We need a piece that joins a router frame's side plate to its end plate at the bench, and carries a polyurethane end stop for the moving gantry. Each frame has four such corners, so 200 a year.

Datum: the 9 mm hole in the end plate, on its inner face; y runs into the frame, z up.

- Side plate: inner face 20 mm to one side of the datum, on the left at two corners and on the right at the others. It has a 9 mm hole at y 20, z 0, and its foot ends at y 57.
- Both plates are 6 mm steel, and each takes one M8 x 16 screw into the piece. Nothing backs the end plate from outside, and its next screw into the frame is 97 mm above the datum.
- A rail screw, M5, comes through the side plate at y 35, z 30.5; its tip reaches the inner face.
- End stop: 30 mm across, M8 stud 12 mm long, seated at y 57, z 20. It pushes up to 4.3 kN toward the end plate.

Free room: 24 mm below the datum, 70 mm above, 60 mm from the side plate. Dust and chips.

A plain solid block does: 40 x 57 x 60 mm. Over its 40 x 60 mm end the 4.3 kN is only 1.8 MPa, which leaves aluminium 6061 ample. The end plate is too thin to take the push alone, so the M8 screw in the side plate must. Tightened to about 17 kN, it holds some 2.5 kN by friction at 0.15; in a harder stop the block can slip in the 9 mm hole until the screw itself bears. Over the thread's 36.6 mm² the 4.3 kN is then 117 MPa in shear, and a class 8.8 screw stands about 480. The block is sawn from flat bar, then drilled and tapped in a jig.

The length of 57 mm fills the side plate's foot and puts the stop on its seat. The height runs from 20 mm below the datum to 40 above, so the whole 30 mm stop is backed.

The end plate's M8 thread is 12 mm deep, and its screw fills 10 mm of that, 1.25 diameters. The same thread is cut in both sides at y 20, so one block fits left and right corners. A 7 mm hole runs right across at y 35, z 30.5, and clears the rail screw's tip whichever side faces the plate. The stop's thread is 14 mm deep for its 12 mm stud.

The part in CadQuery (millimetres):

```python
"""Corner block. Joins a side plate's foot to the end plate, and carries a Y buffer."""

import cadquery as cq

SIDES = (-1, 1)
REAR = (0, 1, 0)
FRONT = (0, -1, 0)
UP = (0, 0, 1)
PITCH = {3: 0.5, 4: 0.7, 5: 0.8, 6: 1, 8: 1.25, 12: 1, 16: 1}  # M12 and M16 are fine threads
TAP_DRILL = {3: 2.5, 4: 3.3, 5: 4.2, 6: 5, 8: 6.8, 16: 15}
FRAME_L = 970
END_Y = FRAME_L / 2
FOOT_Y = 428
BEARER = 40
CORNER, CORNER_H, CORNER_L, CORNER_Z, TIP_RELIEF = 40, 60, END_Y - FOOT_Y, 24, 7  # block
RAIL_ROWS = 37
RAIL_PITCH = 150
Y_RAIL_Z = 73
CROSS_TOP = 41
CROSS_T = 12
Y_BUFFER = (30, 30, 8)


def spread(count, pitch):
    """Even steps about zero."""
    return [(i - (count - 1) / 2) * pitch for i in range(count)]


def drill_depth(d, depth):
    """A blind thread is drilled three pitches deeper."""
    return depth + 3 * PITCH[d]


BUFFER_RISE = CROSS_TOP - CROSS_T + Y_BUFFER[0] / 2 - CORNER_Z
LAST_RAIL_BOLT = (END_Y + spread(7, RAIL_PITCH)[0], Y_RAIL_Z - RAIL_ROWS / 2 - CORNER_Z)


def tapped_hole(at, along, d, depth):
    """A cutter for a blind thread that enters at a point; it keeps its drill's end."""
    r, core, drilled = d / 2, TAP_DRILL[d] / 2, drill_depth(d, depth)
    cutter = (
        cq.Workplane("XZ")
        .polyline([(0, 0), (r, 0), (r, depth), (core, depth), (core, drilled), (0, drilled + 0.6 * core)])
        .close()
        .revolve(360, (0, 0, 0), (0, 1, 0))
    )
    place = cq.Plane(origin=at, xDir=UP, normal=along).location
    return cq.Workplane(obj=cutter.val().moved(place))


part = (
    cq.Workplane("XY", origin=(0, 0, -CORNER / 2))
    .box(CORNER, CORNER_L, CORNER_H, centered=(True, False, False))
    .cut(tapped_hole((0, 0, 0), REAR, 8, 12))
    .cut(tapped_hole((0, CORNER_L, BUFFER_RISE), FRONT, Y_BUFFER[2], 14))
)
for s in SIDES:
    part = part.cut(tapped_hole((s * CORNER / 2, BEARER / 2, 0), (-s, 0, 0), 8, 12))

rail_bolt_relief = (
    cq.Workplane("YZ", origin=(CORNER / 2, *LAST_RAIL_BOLT)).circle(TIP_RELIEF / 2).extrude(-CORNER)
)

result = part.cut(rail_bolt_relief)
```
